Between two frames near the bow, a boat's 4 mm aluminium bottom plate needs a stiffener on each side, standing upright 258 mm from the centreline. It has 541 mm between the frame faces. Above the keel line, the plate under it is 108 mm high at the aft frame, 135 mm midway and 200 mm at the forward frame. Slamming at 20 knots puts 20 kPa on the 250 mm width that it supports. Water that collects outboard of it must still reach the keel. Twenty a year, in salt bilge water.

The plate climbs 92 mm in a curve, so a straight bar would not touch it along its length. A laser cuts the curve for nothing extra, so I use a flat web of 4 mm 5052-H32 with its foot cut to the plate and a 0.05 mm gap for the weld.

The top edge is a straight cut that ends 60 mm above the foot at both frames. The plate dips below that line, so the web is about 79 mm deep midway, where it bends most. The load is 0.02 x 250 = 5 N/mm, so the bending moment is at most 5 x 541²/8 = 183 N m. With 100 mm of bottom plate acting as its lower flange, the section there has about 7.5 cm³, and the stress is 24 MPa.

The low corner is the aft one. A quarter circle of 20 mm radius is cut out there, so water runs through. The 40 mm of depth left at that end carries 1,350 N of shear at about 8 MPa. One shape serves both sides.

CAD program (CadQuery, mm):

```python
"""Bow web. x to port, y aft, z up; the brief's keel line is at z = 590. It is drawn on the centreline, and stands 258 to each side of it."""

import math
import cadquery as cq

sin, cos, tan = (lambda angle, f=f: f(math.radians(angle)) for f in (math.sin, math.cos, math.tan))
Y, Z = cq.Vector(0, 1, 0), cq.Vector(0, 0, 1)
SEAM, TIGHT_SEAM = 0.15, 0.05  # root gap of a weld, and of one where a square edge meets a plate at a slant
KEEL_Z = 590
DEADRISE = 17
BOTTOM_ROLL_Y, BOTTOM_SWEEP, BOTTOM_ROLLS = -1640, 50, [(4800, 7), (1000, 28), (700, 30)]  # rolls: (radius, angle)
FRAME_T, FRAME_WEB, FRAME_PITCH, AFT_BULKHEAD_Y = 4, 60, 545, 80
BOW_FRAME_Y = AFT_BULKHEAD_Y - 5 * FRAME_PITCH
STRINGER_AT = (270, 520)
WEB_X = [up * cos(DEADRISE) for up in STRINGER_AT]  # where the bottom curves, webs between the frames carry the stringers on
WEB_LIMBER_R = 20


class Rolled:
    """A plate surface of flats and rolled arcs whose straight lines are all parallel.
    s runs forward along it from the first arc, inset toward the inside."""

    def __init__(self, origin, ruling, inward, rolls, flats=(12, 12)):
        ruling = cq.Vector(*ruling).normalized()
        ahead = (ruling * ruling.y - Y).normalized()
        self.plane = cq.Plane(origin, ahead, ruling * math.copysign(1, ruling.cross(ahead).dot(inward)))
        self.runs, s, at, way = [(-6000, 6000, -6000 + 0j, 1 + 0j, 0)], 0, 0j, 1 + 0j
        for k, (radius, angle) in enumerate(rolls):
            for length, curve in ((radius * math.radians(abs(angle)), math.copysign(1 / radius, angle)), (flats[k] if k < len(rolls) - 1 else 1200, 0)):
                self.runs += [(s, length, at, way, curve)] * (length > 0)
                s += length
                at, way = self.along(s)

    def along(self, s):
        start, _, at, way, curve = next(r for r in reversed(self.runs) if r[0] <= s)
        turn = complex(math.cos(curve * (s - start)), math.sin(curve * (s - start)))
        return at + way * ((turn - 1) / (1j * curve) if curve else s - start), way * turn

    def inset(self, point):
        point = self.plane.toLocalCoords(point)
        point = complex(point.x, point.y)
        _, _, at, way, curve = next((run for run, after in zip(self.runs, self.runs[1:]) if ((point - after[2]) / after[3]).real <= 0), self.runs[-1])
        local = (point - at) / way
        return 1 / curve - math.copysign(abs(local - 1j / curve), curve) if curve else local.imag

    def meet(self, inset, point, way):
        """Where the line through a point reaches this inset."""
        return point + way * solve(lambda k: self.inset(point + way * k) - inset)


def solve(f, k=0):
    for _ in range(8):
        k -= f(k) / (f(k + 0.1) - f(k)) * 0.1
    return k


BOTTOM = Rolled((0, BOTTOM_ROLL_Y, KEEL_Z), (cos(DEADRISE), tan(BOTTOM_SWEEP), sin(DEADRISE)), Z, BOTTOM_ROLLS)


def bottom_web(x, frame):
    """Stands on the bottom from a frame to the next one aft. A limber hole at its low corner lets water down to the keel."""
    start, length = frame + FRAME_T, FRAME_PITCH - FRAME_T - SEAM
    foot = [BOTTOM.meet(TIGHT_SEAM, cq.Vector(x + FRAME_T / 2, start + length * k / 12, KEEL_Z), Z) for k in range(13)]
    foot = [(p.y, p.z) for p in foot]
    limber = cq.Workplane("YZ").center(*foot[-1]).circle(WEB_LIMBER_R).extrude(FRAME_T, both=True)
    return (
        cq.Workplane("YZ")
        .spline(foot)
        .lineTo(foot[-1][0], foot[-1][1] + FRAME_WEB)
        .lineTo(foot[0][0], foot[0][1] + FRAME_WEB)
        .close()
        .extrude(FRAME_T / 2, both=True)
        .cut(limber)
    )


result = bottom_web(WEB_X[0], BOW_FRAME_Y)
```
